Please design the floor of a servo's gearbox. Datum: centre of the case's upper seam, z up.

It lies in a rebate of 39.2 × 18.6 mm, 2.3 deep, under the top cover's corner posts. Between these posts the cover leaves 39.4 × 18.8 mm free up to z 0.8. Screws of 2 mm pass at x ±17.9, y ±7.6. Dowels of 1.5 mm for the cover stand at x −6.3, y ±7.9.

- x −11.4: bearing 4 × 9 × 2.5, top at z −1.1, loaded with 130 N, twice that in a crash; below it a potentiometer with a 7 mm boss, a key on that boss (1.2 wide, reaching 4.1 from the axis toward −x) and screws at y ±6.3.
- x 0.1: bush of 5 mm, top at z −0.5. A wheel 17.2 across turns there, z −0.5 to 0.4.
- x 9.9: motor underneath, boss 4.4 × 1, M1.6 threads at y ±5. Its pinion, 3.5 across, reaches z 1.0 and drives that wheel. Above it, on the same axis, a gear runs on a 1.475 mm pin and rests at z 4.3; its hollow underside is 6.8 wide.

Centres within 0.02 mm; moulds hold 0.05. −15 to 70 °C. 20,000 yearly.

The hard part is a pin directly above a turning pinion. I raise a tower round the pinion, 6.4 mm across at the foot and tapered by 3° a side, so that it stands inside the hollow gear. It is cut open toward the 17.2 mm wheel, about 0.4 mm clear of its teeth. Its top holds the pin in a seat 2.1 mm deep, of which 0.3 is lead-in.

Such a shape is best moulded, in PA6-GF30. A core pin forms the room inside the tower. The seats of the bearing, bush, pin and dowels are moulded with stock and milled from above in one set-up, because the mould alone would misplace the gears. For this the part is centred on the motor's bore, which stays as moulded.

The motor's boss centres in a 4.42 mm bore, with 0.02 of play. The plate is 1.2 mm thick. A boss below it holds the bearing in an 8.97 mm press seat and carries the potentiometer, with a keyway that clocks it.

A lip rises 0.6 mm behind the seam against dust. It is notched at the sides, where the big wheel would touch it. Four small ribs at the corners are crushed as the cover closes, so the deck cannot rattle.

CAD program (CadQuery, mm):

```python
"""Gear deck."""

from math import radians, tan
import cadquery as cq

LENGTH = 40.8
WIDTH = 20.2
SCREW_X, SCREW_Y, SCREW_HOLE = 17.9, 7.6, 2.2  # four case screws
DRAFT = 0.5
LEAD_IN = 0.3
INNER_R = 0.3  # inside corners of the mouldings
SLIP = 0.05  # a side, where one part centres in the next
CASE_SLIP = 0.1  # a side, between a moulding and the milled case
SECOND_PINION_TEETH, THIRD_WHEEL_TEETH, THIRD_WHEEL_MODULE = 10, 39, 0.4
THIRD_PINION_TEETH, OUTPUT_WHEEL_TEETH, OUTPUT_WHEEL_MODULE = 16, 30, 0.5
OUTPUT_X = -LENGTH / 2 + 9
MIDDLE_X = OUTPUT_X + OUTPUT_WHEEL_MODULE * (OUTPUT_WHEEL_TEETH + THIRD_PINION_TEETH) / 2
MOTOR_X = MIDDLE_X + THIRD_WHEEL_MODULE * (THIRD_WHEEL_TEETH + SECOND_PINION_TEETH) / 2
DECK_FOOT, DECK_T = -2.3, 1.2  # the deck lies on the case's ledge, and the motor's face against it
DECK_FLOOR = DECK_FOOT + DECK_T
GEAR1_Z = -0.5
TOWER_H = 4.3
TOWER_BORE = 1.5  # of the gear
PIN_PLAY = 0.025
TOWER_PIN_D = TOWER_BORE - PIN_PLAY
TOWER_PIN_Z = 2.2
DECK_BUSH_SEAT_D = 5
BUSH_COLLAR_H = 0.2
DOWEL_D = 1.5
DOWEL_Z = -1.5
DOWEL_BOSS_D = 2.6
DOWEL_PLACES = [(-6.3, side * 7.9) for side in (-1, 1)]
NYLON_PRESS = 0.015  # pin and dowels in the deck
LOWER_BEARING_OUTER, LOWER_BEARING_WIDTH = 9, 2.5
LOWER_BEARING_Z = DECK_FLOOR - LOWER_BEARING_WIDTH
BEARING_PRESS = 0.03
WALL = 1
POST_R = 2
RIM_T = 0.8
RIM_CHAMFER = 0.2
REBATE_L, REBATE_W = LENGTH - 2 * RIM_T, WIDTH - 2 * RIM_T
DECK_L, DECK_W = REBATE_L - 2 * CASE_SLIP, REBATE_W - 2 * CASE_SLIP
DECK_LIP_T, DECK_LIP_TOP, WHEEL_NOTCH = 0.8, 0.6, 5.8  # the lip stands behind the upper seam
LAND_Z, CRUSH_RIB, CRUSH = -0.15, (0.4, 1.4), 0.04  # the cover's posts flatten four ribs as it shuts on the case
GATE_POCKET_W, GATE_POCKET_DEPTH = 4, 0.6  # keeps the gate's stub off the case
TOWER_D, TOWER_STEP, TOWER_DRAFT = 6.4, 2.7, 3
PINION_ROOM_H, WINDOW_X, PILOT_PLAY = 1.7, -1.05, 0.02
POT_FACE = LOWER_BEARING_Z - 0.8
POT_POST_D, POT_POST_TOP, POT_PILOT_D, POT_PILOT_DEPTH = 3.6, 0.2, 1.35, 3.8
MOTOR_SCREW_HOLE = 1.8
MOTOR_BOSS_D = 4.4
MOTOR_SCREW_PITCH = 10
POT_SCREW_PITCH = 12.6
POT_BOSS_D = 7
POT_KEY_R, POT_KEY_W = 4.1, 1.2  # a key on the boss clocks the body in the deck


def level(z):
    return cq.Workplane("XY", origin=(0, 0, z))


def turned(outline):
    """The solid about Z whose half section runs through these (diameter, z)."""
    return cq.Workplane("XZ").polyline([(d / 2, z) for d, z in outline]).close().revolve(360, (0, 0), (0, 1))


def seat(d, mouth, floor):
    """A round seat with a lead-in."""
    way = 1 if floor > mouth else -1
    return turned([(0, mouth), (d + LEAD_IN, mouth), (d, mouth + way * LEAD_IN), (d, floor), (0, floor)])


def corner_posts(radius, low, high):
    """Blocks in the four corners, rounded about the screws."""
    return (
        level(low)
        .rarray(LENGTH, WIDTH, 2, 2)
        .rect(LENGTH - 2 * (SCREW_X - radius), WIDTH - 2 * (SCREW_Y - radius))
        .extrude(high - low)
        .edges("|Z")
        .fillet(radius)
    )


DECK_BOSS_TOP = GEAR1_Z - BUSH_COLLAR_H
DECK_SEATS = {
    "bearing": (OUTPUT_X, 0, LOWER_BEARING_OUTER - BEARING_PRESS, DECK_FLOOR, LOWER_BEARING_Z),
    "middle bush": (MIDDLE_X, 0, DECK_BUSH_SEAT_D, DECK_BOSS_TOP, DECK_FOOT - LEAD_IN),
    "tower pin": (MOTOR_X, 0, TOWER_PIN_D - NYLON_PRESS, TOWER_H, TOWER_PIN_Z),
    **{f"dowel {k}": (x, y, DOWEL_D - NYLON_PRESS, DECK_LIP_TOP, DOWEL_Z) for k, (x, y) in enumerate(DOWEL_PLACES, 1)}}
TOWER_LEAN = 2 * tan(radians(TOWER_DRAFT))
MOTOR_PILOT_D = MOTOR_BOSS_D + PILOT_PLAY
PIN_BOSS_D = MOTOR_PILOT_D - TOWER_LEAN * (PINION_ROOM_H - DECK_FLOOR)
POT_PLACES = [(OUTPUT_X, side * POT_SCREW_PITCH / 2) for side in (-1, 1)]
MOTOR_PLACES = [(MOTOR_X, side * MOTOR_SCREW_PITCH / 2) for side in (-1, 1)]


def pinion_room():
    """The closed pilot bore for the motor's boss, and above it the room for the pinion."""
    return turned([(0, DECK_FOOT), (MOTOR_PILOT_D, DECK_FOOT), (MOTOR_PILOT_D, DECK_FLOOR), (PIN_BOSS_D, PINION_ROOM_H), (0, PINION_ROOM_H)])


def tower():
    """A leg round the motor pinion, open toward the first wheel, that carries the boss of the tower pin."""
    rise = TOWER_STEP - DECK_FLOOR
    leg = turned([(0, DECK_FLOOR), (TOWER_D, DECK_FLOOR), (TOWER_D - TOWER_LEAN * rise, TOWER_STEP), (0, TOWER_STEP)])
    behind_window = (
        cq.Workplane("XZ")
        .polyline([(WINDOW_X, DECK_FLOOR), (TOWER_D, DECK_FLOOR), (TOWER_D, TOWER_STEP), (WINDOW_X + TOWER_LEAN / 2 * rise, TOWER_STEP)])
        .close()
        .extrude(TOWER_D, both=True)
    )
    boss = turned([(0, PINION_ROOM_H), (PIN_BOSS_D, PINION_ROOM_H), (PIN_BOSS_D - TOWER_LEAN * (TOWER_H - PINION_ROOM_H), TOWER_H), (0, TOWER_H)])
    return leg.intersect(behind_window).union(boss)


def pot_boss(low, high, play=0):
    """The potentiometer's boss with its key."""
    key = level(low).center(-(POT_KEY_R + play) / 2, 0).rect(POT_KEY_R + play, POT_KEY_W + 2 * play).extrude(high - low)
    return level(low).circle(POT_BOSS_D / 2 + play).extrude(high - low).union(key)


piece = level(DECK_FOOT).rect(DECK_L, DECK_W).extrude(DECK_LIP_TOP - DECK_FOOT).faces(">Z").edges().chamfer(RIM_CHAMFER)
piece = piece.cut(level(DECK_FOOT).center(DECK_L / 2, 0).rect(2 * GATE_POCKET_DEPTH, GATE_POCKET_W).extrude(DECK_LIP_TOP - DECK_FOOT))
# the screws pass through open corners: a wall round holes would be too thin to fill
piece = piece.cut(corner_posts(SCREW_HOLE / 2, DECK_FOOT, DECK_LIP_TOP))

# tray for the gears, inside the lip
tray_h = DECK_LIP_TOP - DECK_FLOOR
tray = (
    level(DECK_FLOOR)
    .rect(DECK_L - 2 * DECK_LIP_T, DECK_W - 2 * DECK_LIP_T)
    .extrude(tray_h)
    .cut(corner_posts(POST_R + LEAD_IN, DECK_FLOOR, DECK_LIP_TOP))
    .cut(level(DECK_FLOOR).pushPoints(DOWEL_PLACES).circle(DOWEL_BOSS_D / 2).extrude(tray_h))
    .cut(level(DECK_FLOOR).center(DECK_L / 2, 0).rect(2 * (GATE_POCKET_DEPTH + DECK_LIP_T), GATE_POCKET_W + 2 * DECK_LIP_T).extrude(tray_h))
    .union(level(DECK_FLOOR).center(MIDDLE_X, 0).rect(WHEEL_NOTCH, WIDTH).extrude(tray_h))
)
piece = piece.cut(tray)

# lands under the cover's posts, with their crush ribs
piece = piece.cut(corner_posts(POST_R + LEAD_IN, LAND_Z, DECK_LIP_TOP))
piece = piece.union(
    level(LAND_Z)
    .rarray(2 * SCREW_X - POST_R - SCREW_HOLE / 2, 2 * SCREW_Y + CRUSH_RIB[1], 2, 2)
    .rect(*CRUSH_RIB)
    .extrude(CRUSH - LAND_Z)
)

# underside: the bearing's boss, which carries the potentiometer
bearing_boss = (
    level(DECK_FOOT)
    .center(OUTPUT_X, 0)
    .circle(LOWER_BEARING_OUTER / 2 + WALL)
    .extrude(POT_FACE - DECK_FOOT)
    .union(level(DECK_FOOT).center(OUTPUT_X, 0).slot2D(POT_SCREW_PITCH + POT_POST_D, POT_POST_D, 90).extrude(POT_FACE - DECK_FOOT))
)
piece = piece.union(bearing_boss)
underside = max(piece.faces("|Z").filter(lambda f: abs(f.Center().z - DECK_FOOT) < SLIP).vals(), key=lambda f: f.Area())
piece = piece.newObject(underside.innerWires()[0].Edges()).fillet(INNER_R)

# top: tower for the second gear, collar of the bush, caps over the potentiometer's screws
piece = piece.union(tower().translate((MOTOR_X, 0, 0))).cut(pinion_room().translate((MOTOR_X, 0, 0)))
piece = piece.union(level(DECK_FLOOR).center(MIDDLE_X, 0).circle(DECK_BUSH_SEAT_D / 2 + WALL).extrude(DECK_BOSS_TOP - DECK_FLOOR))
piece = piece.union(level(DECK_FLOOR).pushPoints(POT_PLACES).circle(POT_POST_D / 2 - LEAD_IN).extrude(POT_POST_TOP - DECK_FLOOR))

# seats and holes
for x, y, *sizes in DECK_SEATS.values():
    piece = piece.cut(seat(*sizes).translate((x, y, 0)))
piece = piece.cut(pot_boss(POT_FACE, LOWER_BEARING_Z + LEAD_IN, SLIP).translate((OUTPUT_X, 0, 0)))
piece = piece.cut(level(DECK_FLOOR).pushPoints(MOTOR_PLACES).circle(MOTOR_SCREW_HOLE / 2).extrude(-DECK_T))
pot_pilot = turned([(0, 0), (POT_PILOT_D + LEAD_IN, 0), (POT_PILOT_D, LEAD_IN), (POT_PILOT_D - 2 * POT_PILOT_DEPTH * tan(radians(DRAFT)), POT_PILOT_DEPTH), (0, POT_PILOT_DEPTH)])
for x, y in POT_PLACES:
    piece = piece.cut(pot_pilot.translate((x, y, POT_FACE)))

result = piece
```
